Grip for a small robot's drive wheel on smooth white board: that is this part's whole job. The wheel is hard plastic. Its rim is 68 mm in diameter and 8 mm wide overall, and the inner 1.5 mm of that width is a flange 72 mm in diameter.

Once fitted, the tread should measure 80 to 82 mm and be no wider than the rim. Students put the tyre on by hand, without glue, and it must not creep when the motor stalls at 60 N mm. It carries 2.7 N, in dry classrooms at 10 to 40 °C. Each robot has two; plan for 10,000 a year.

Natural rubber grips smooth board and stretches over the flange by hand. A solid ring is simple to press in a mould.

The bore is 66.4 mm, so the 68 mm rim stretches it by 2.4 %. The tread stretches by only 1.8 %, so the mean over the section is 2.1 %. With a modulus of about 3 MPa and a section near 50 mm², the hoop pull is 3.2 N. That presses on the rim with 2π × 3.2 = 20 N in all. At a friction of 0.5 and a radius of 34 mm it holds about 340 N mm, over five times the stall torque.

A step in the inner side, 70.4 mm across, sits over the flange and stops the tyre from moving inward.

The tread is 80 mm as moulded and grows by roughly 1.4 mm when fitted, within the range allowed. Its edges are rounded by 1.2 mm, which leaves a flat 5.5 mm wide on the floor. The side faces are slightly dished.

The model, in OpenSCAD:

```openscad
// Tyre.

$fn = 360;

DRAFT = 0.6;
TYRE_D = 80;
TYRE_W = 8;
TYRE_EDGE = 1.2;
TYRE_STRETCH = 1.6;
TYRE_DISH = 0.3;
RIM_D = 68;
FLANGE_D = 72;
FLANGE_W = 1.5;

// How far a drafted wall leans over that height.
function lean(height) = height * tan(DRAFT);

// Points of an arc around the centre c.
function arc(c, r, from, to, steps = 24) =
    [for (i = [0:steps]) let (a = from + (to - from) * i / steps) c + r * [cos(a), sin(a)]];

half = TYRE_W / 2;
bed = (RIM_D - TYRE_STRETCH) / 2;
step = (FLANGE_D - TYRE_STRETCH) / 2;
top = bed - lean(TYRE_W - FLANGE_W);

// Slopes of the dished sides, and how far the edge arcs' centres lie in from the corners.
low_slope = atan(TYRE_DISH / (TYRE_D / 2 - step));
high_slope = atan(TYRE_DISH / (TYRE_D / 2 - top));
function inset(slope) = TYRE_EDGE * (tan(slope) + 1 / cos(slope));

module section() {
    edge_x = TYRE_D / 2 - TYRE_EDGE;
    polygon(concat(
        [[step, TYRE_DISH - half]],
        arc([edge_x, inset(low_slope) - half], TYRE_EDGE, -90 - low_slope, 0),
        arc([edge_x, half - inset(high_slope)], TYRE_EDGE, 0, 90 + high_slope),
        [
            [top, half - TYRE_DISH],
            [bed, FLANGE_W - half],
            [step, FLANGE_W - half]
        ]
    ));
}

rotate_extrude() section();
```
